Standing upright on the horizontal body plate of an aerobatic airplane, this plate stiffens the nose and gives the side view its canopy. Measured in mm aft of the propeller plane and up from the body plate's middle, that plate is 5 thick with 20 x 5 slots at 100, 170, 350 and 420; a motor socket of 23 radius seats at 49.5 and passes on up to 8 N of thrust, shared with two other plates; and the rear upper plate joins at 470, where the body is 92 high. A servo sits in the body plate with lugs from 223 to 255 and must come out with its arm on, rising 17 until its top is at 36.5 and then moving sideways; make 3,000 a year, under 8 g each, for grass landings and knocks.

Eight grams and rough landings point to foamed polypropylene board, 5 mm thick at 40 kg/m³: it springs back and weighs about 6 g here. There are no grooves, so a single stroke of a steel-rule die finishes the part.

Four tabs, 5 mm deep with 1 mm lead-in chamfers, set it in the body plate and end flush with the far side. The nose is cut back to 49.5 below a height of 25.5, which clears the socket by 2.5 mm.

The servo window runs from 220 to 262 and up to 38. That leaves 2.7 mm ahead of the lugs and 1.5 mm above the raised servo. The top edge is 63 high at station 262 and climbs to the canopy at 375, so plenty of foam remains over the window.

A dovetail, 32 widening to 42 over 14 mm, locks on the rear plate.

The model, in CadQuery:

```python
"""Upper front plate."""

import cadquery as cq

SHEET = 5                                       # plain foamed polypropylene board of 40 kg/m3
FACE = SHEET / 2
NOSE, NOTCH_HALF, NOTCH_FLOOR = 26, 25.5, 49.5
DOVE_NECK, DOVE_HEAD, DOVE_LENGTH = 16, 21, 14  # half widths and length of a splice's dovetail
TAB, TAB_LEAD = 20, 1                           # length and lead-in chamfer
UPPER_TABS = [100, 170, 350, 420, 545, 640, 775]
COWL_TOP = [(NOSE, 52, 20), (262, 62, 80)]
CANOPY = (375, 106, 160)
FIN_ROOT = (765, 48, 50)
UPPER_SPLICE = 470
ARM_WINDOW = (220, 262, 38)                     # the aileron arm swings through the upper plate, and the servo lifts out, height


def along(a, b, u):
    """The second coordinate of the line a-b where its first is u."""
    return a[1] + (b[1] - a[1]) * (u - a[0]) / (b[0] - a[0])


def upright_dovetail(station, edge):
    """From the joint with the flat plate out to the sheet's edge."""
    mid = (FACE + edge) / 2
    return [(station, FACE), (station, mid - DOVE_NECK), (station + DOVE_LENGTH, mid - DOVE_HEAD),
            (station + DOVE_LENGTH, mid + DOVE_HEAD), (station, mid + DOVE_NECK), (station, edge)]


def seat_edge(tabs, start, end, notches=()):
    """An upright plate's edge on the flat plate, running aft, with its chamfered tabs and its notches."""
    spans = [(s - TAB / 2, s + TAB / 2) for s in tabs if start < s < end]
    steps = [[(a, FACE), (a, TAB_LEAD - FACE), (a + TAB_LEAD, -FACE), (b - TAB_LEAD, -FACE), (b, TAB_LEAD - FACE), (b, FACE)] for a, b in spans]
    steps += [[(a, FACE), (a, h), (b, h), (b, FACE)] for a, b, h in notches]
    return [corner for step in sorted(steps) for corner in step]


UPPER_JOINT = upright_dovetail(UPPER_SPLICE, along(CANOPY, FIN_ROOT, UPPER_SPLICE))
NOSE_NOTCH = [(NOSE, NOTCH_HALF), (NOTCH_FLOOR, NOTCH_HALF), (NOTCH_FLOOR, FACE)]


def foam_sheet(outline):
    """A cut sheet from corners (u, v) or (u, v, radius)."""
    sheet = cq.Workplane("XY").polyline([c[:2] for c in outline]).close().extrude(SHEET)
    for u, v, radius in (c for c in outline if len(c) > 2):
        sheet = sheet.edges(cq.selectors.NearestToPointSelector((u, v, SHEET / 2))).fillet(radius)
    return sheet


result = foam_sheet([*NOSE_NOTCH, *seat_edge(UPPER_TABS, 0, UPPER_SPLICE, [ARM_WINDOW]), *UPPER_JOINT, CANOPY, *COWL_TOP[::-1]])
```
